A leg prosthesis has a titanium connector above and a steel receiver below, and this piece lines the two up. The datum lies 0.1 mm below the connector's flange face; everything here lies below it.

The connector's pilot is 29.95 mm across and ends 5 mm down. The receiver's spigot is 35.94 mm across; its top stands 7 mm below the datum and its shoulder 15.5 mm below. Four M5 screws, on a 10 mm radius at 45 degrees to the leg's front, come up from inside the receiver into threads in the pilot's end, and clamp the stack.

The joint carries 1,226 N of weight, up to 300 N m of bending in a fall and up to 40 N m of twist. It is in the open, with sweat and rain. The flange above is 39 mm across, with two spanner flats 32 mm apart at front and rear, and the receiver is 37.5; the outside must not catch on clothing between them. Make 250 a year.

The neighbours leave 2 mm between pilot and spigot, and that becomes the web. The pilot bears on its top and the spigot on its underside, so the screws squeeze solid metal and no rim is bent.

A 30 mm recess, 5 deep, takes the pilot. A 36 mm bore takes 7.5 mm of the spigot and stops 1 mm short of its shoulder, so the web closes first. The skirt round it is 2.75 mm thick. Four 5.3 mm holes clear the screws; the twist is only 40 / (4 × 0.01) = 1 kN at each.

Titanium grade 2 resists sweat and matches the connector. The part is round, so it is turned and bored, then drilled and milled in a jig. It is 41.5 mm across, with its top edge bevelled to 39.5 to meet the flange and its bottom edge to 38 to meet the receiver. A bottom edge bevelled only to 40.1 would overhang the receiver by 1.3 mm all round and catch on clothing; this one stands out by 0.25 mm, and leaves the skirt's end 0.5 mm wide. At the spanner flats a plain top would be a bare ledge 3.75 mm wide, so a 45 degree bevel is milled down and outward from the foot of each flat. The screws would also go in with the plate a quarter turn out, so the fitter must set these bevels under the flats.

The part in build123d (millimetres):

```python
"""Connector plate."""

from math import cos, radians, sin, tan
from build123d import *

EDGE = 0.5
DRILL_POINT = 118
DOWN = (0, 0, -1)
SIDES = (1, -1)
NECK_FLATS = 32  # across the connector's spanner flats, at front and rear
PILOT_D = 30
PILOT_L = 5
PLATE_SCREW_R = 10
PLATE_SCREWS = [(PLATE_SCREW_R * cos(radians(a)), PLATE_SCREW_R * sin(radians(a))) for a in (45, 135, 225, 315)]
PLATE_D, PLATE_L, PLATE_FLOOR, PLATE_BORE = 41.5, 14.5, 7, 36
PLATE_OUTSIDE = [(PLATE_D - 3.5, -PLATE_L), (PLATE_D, 1.75 - PLATE_L), (PLATE_D, -1), (PLATE_D - 2, 0)]
PLATE_INSIDE = [(PLATE_BORE + 1, -PLATE_L), (PLATE_BORE, EDGE - PLATE_L), (PLATE_BORE, -PLATE_FLOOR)]
PLATE_RECESS = [(PILOT_D, -PILOT_L), (PILOT_D, -EDGE), (PILOT_D + 1, 0)]
PLATE_HOLES = [dict(at=(x, y, -PILOT_L), along=DOWN, d=5.3, depth=PLATE_FLOOR - PILOT_L + 2) for x, y in PLATE_SCREWS]


def half_section(rows):
    """A turned outline, closed along its axis."""
    points = [(row[0] / 2, row[1]) for row in rows]
    with BuildSketch(Plane.XZ) as section:
        with BuildLine():
            Polyline(points[-1], (0, points[-1][1]), (0, points[0][1]), points[0])
            for a, b, row in zip(points, points[1:], rows[1:]):
                RadiusArc(a, b, -row[2]) if len(row) > 2 else Line(a, b)
        make_face()
    return section.sketch


def drill(*holes):
    """Drills, taps, reams and countersinks the piece that is being built."""
    for hole in holes:
        d, depth, tap = hole.get("ream", hole["d"]), hole["depth"], hole.get("tap")
        mouth = tap or d
        rows = [(hole["countersink"], -1), (hole["countersink"], 0), (mouth, (hole["countersink"] - mouth) / 2)] if "countersink" in hole else [(mouth, -1)]
        rows += [(tap, hole["tap_depth"]), (d, hole["tap_depth"])] if tap else []
        rows += [(d, depth), (0.02, depth + d / 2 / tan(radians(DRILL_POINT / 2)))]
        plane = Plane(hole["at"], z_dir=hole["along"])
        revolve(plane.location * half_section(rows), Axis(plane.origin, plane.z_dir), mode=Mode.SUBTRACT)


with BuildPart() as plate:
    revolve(half_section(PLATE_OUTSIDE), Axis.Z)
    for rows in (PLATE_INSIDE, PLATE_RECESS):
        revolve(half_section(rows), Axis.Z, mode=Mode.SUBTRACT)
    drill(*PLATE_HOLES)
    for s in SIDES:  # bevels that fall away from the feet of the spanner flats
        split(bisect_by=Plane((0, s * NECK_FLATS / 2, 0), z_dir=(0, s, 1)), keep=Keep.BOTTOM)

result = plate.part
```
